- Closes the top of a starter's pull handle and carries the rope's knot.
- Datum: the floor of the handle's hollow, and the rope's axis.
- Hollow: 65 × 15 mm at the top, narrowing downwards by 4.5° a side in thickness and 0.6° in width. The crown is an arc of 135 mm radius, 18.2 mm above the floor in the middle.
- The floor has an oval hole, 15 × 10.6 mm, for the rope.
- Catches: one on each end wall, 5 mm wide, projecting 0.6 mm, undersides 3.2 mm up.
- Rope: 4 mm, already knotted when this part is fitted; the knot is about 9 mm across and 7 mm long.
- Load: 250 N on the knot, towards the floor. Upwards, only handling.
- Outdoors; must go in without tools. 200,000 a year.

Since the knot is tied first, the rope has to enter from the side. A slot 4.5 mm wide at the rope's axis, opening to 5.2 mm at the edge, does this.

The knot sits in a chamber 14 mm wide on a 4 mm thick floor. The block round it is 16.6 mm wide, so it spans the oval hole and stands on the handle's floor, which takes the 250 N. How far the slotted floor gives has to be tested.

The piece is a polypropylene moulding, 64.6 mm wide, with a 2 mm skin that continues the crown's arc. Webs join skin and block.

At each end a leg 1.3 mm thick hangs from the skin, with a 0.6 mm barb that slips under the catch. It bends about 0.5 mm over 9.4 mm, a strain of 1.5 × 1.3 × 0.5 / 9.4² = 1.1 %, which polypropylene bears. The webs stop 2 mm short of the legs so that these can flex.

The model, in OpenSCAD:

```openscad
/*
Handle insert. It closes the handle's top, carries the knot and snaps under the two catches.
z runs up the rope's axis; the floor of the handle's hollow lies at z = 30.8.
*/

$fn = 96;

DRAFT = 0.6;
ROPE_D = 4;
GRIP_Z1 = 49;
GRIP_ARCH = 135;
GRIP_DRAFT = 4.5;
NECK_Z = 23;
INSERT_W = 65;
INSERT_T = 15;
GRIP_FLOOR_Z = 30.8;
SKIN = 2;
KNOT_W = 14;
KNOT_FLOOR = 4;
LEG_T = 1.3;
CATCH = 0.6;
CATCH_Z = 34;
EPS = 0.01;

function slope(angle) = tan(angle);

KNOT_Z = GRIP_FLOOR_Z + KNOT_FLOOR;
CATCH_X = INSERT_W / 2 - (GRIP_Z1 - CATCH_Z) * slope(DRAFT);

leg = CATCH_X - CATCH - 0.1;
barb = CATCH_Z - 0.1;
knot_h = GRIP_Z1 - SKIN - KNOT_Z - 0.3;
web_w = leg - LEG_T - KNOT_W / 2 - 3;
web_x = KNOT_W / 2 + 1 + web_w / 2;

// A convex x-z profile, drafted from the middle plane to both sides.
module drafted(angle, depth = INSERT_T / 2) {
    for (s = [0, 1]) mirror([0, s, 0]) rotate([90, 0, 0]) hull() {
        translate([0, 0, -EPS]) linear_extrude(2 * EPS) children();
        translate([0, 0, depth - EPS]) linear_extrude(EPS)
            offset(delta = -depth * slope(angle)) children();
    }
}

// The disc whose top is the handle's arched crown, or lies so far under it.
module arch(drop = 0, angle = 0) {
    r = GRIP_ARCH - drop;
    depth = INSERT_T;
    rim = r - depth * slope(angle);
    translate([0, 0, GRIP_Z1 - GRIP_ARCH]) rotate([90, 0, 0])
        rotate_extrude($fn = 720)
            polygon([[0, -depth], [rim, -depth], [r, 0], [rim, depth], [0, depth]]);
}

// A block from z0 up past the crown; the sizes hold at the crown's height.
module grip_taper(width, thickness, corner, z0) {
    z1 = GRIP_Z1 + 1;
    hull() for (z = [z0, z1])
        translate([0, 0, z]) linear_extrude(EPS)
            offset(r = corner)
                square([width + 2 * (z - GRIP_Z1) * slope(DRAFT) - 2 * corner,
                        thickness + 2 * (z - GRIP_Z1) * slope(GRIP_DRAFT) - 2 * corner],
                       center = true);
}

// The rope is laid into the insert from one side.
module rope_slot() {
    r = ROPE_D / 2 + 0.1;
    mouth = [[r + 0.6, INSERT_T / 2], [-r - 0.6, INSERT_T / 2]];
    translate([0, 0, GRIP_FLOOR_Z - 1]) linear_extrude(KNOT_FLOOR + 2) hull() {
        offset(r = ROPE_D / 2) offset(delta = -ROPE_D / 2)
            polygon(concat([[-r, -r], [r, -r]], mouth));
        polygon(concat([[0, 0]], mouth));
    }
}

// A drafted block, from the grip's floor up past the crown.
module upright(width) {
    drafted(DRAFT)
        translate([0, GRIP_FLOOR_Z + GRIP_Z1 / 2])
            square([width, GRIP_Z1], center = true);
}

module crown() {
    difference() {
        upright(INSERT_W - 0.4);
        arch(SKIN, -DRAFT);
    }
}

module post() {
    upright(KNOT_W + 2 * LEG_T);
}

module hook() {
    drafted(DRAFT)
        polygon([[leg - LEG_T / 2, GRIP_FLOOR_Z + 0.4], [leg, GRIP_FLOOR_Z + 0.4],
                 [leg + CATCH, barb - 0.6], [leg + CATCH, barb], [leg - LEG_T / 2, barb]]);
}

module legs() {
    for (s = [0, 1]) mirror([s, 0, 0]) {
        drafted(DRAFT)
            polygon([[leg - LEG_T, GRIP_FLOOR_Z + 0.4], [leg, GRIP_FLOOR_Z + 0.4],
                     [leg, GRIP_Z1], [leg - LEG_T, GRIP_Z1]]);
        hook();
    }
}

module knot() {
    drafted(-DRAFT, INSERT_T / 2 + 1)
        translate([0, KNOT_Z + knot_h / 2])
            offset(r = 1) square([KNOT_W - 2, knot_h - 2], center = true);
}

// webs, clear of the legs
module webs() {
    intersection() {
        for (x = [-web_x, web_x])
            translate([x, 0, GRIP_FLOOR_Z + GRIP_Z1 / 2])
                cube([web_w, LEG_T, GRIP_Z1], center = true);
        arch(SKIN / 2);
    }
}

module insert() {
    difference() {
        intersection() {
            union() {
                difference() {
                    intersection() {
                        union() {
                            crown();
                            post();
                            legs();
                        }
                        arch(0, DRAFT);
                    }
                    knot();
                }
                webs();
            }
            grip_taper(INSERT_W + 0.4, INSERT_T - 0.2, 1.4, NECK_Z);
        }
        rope_slot();
    }
}

insert();
```
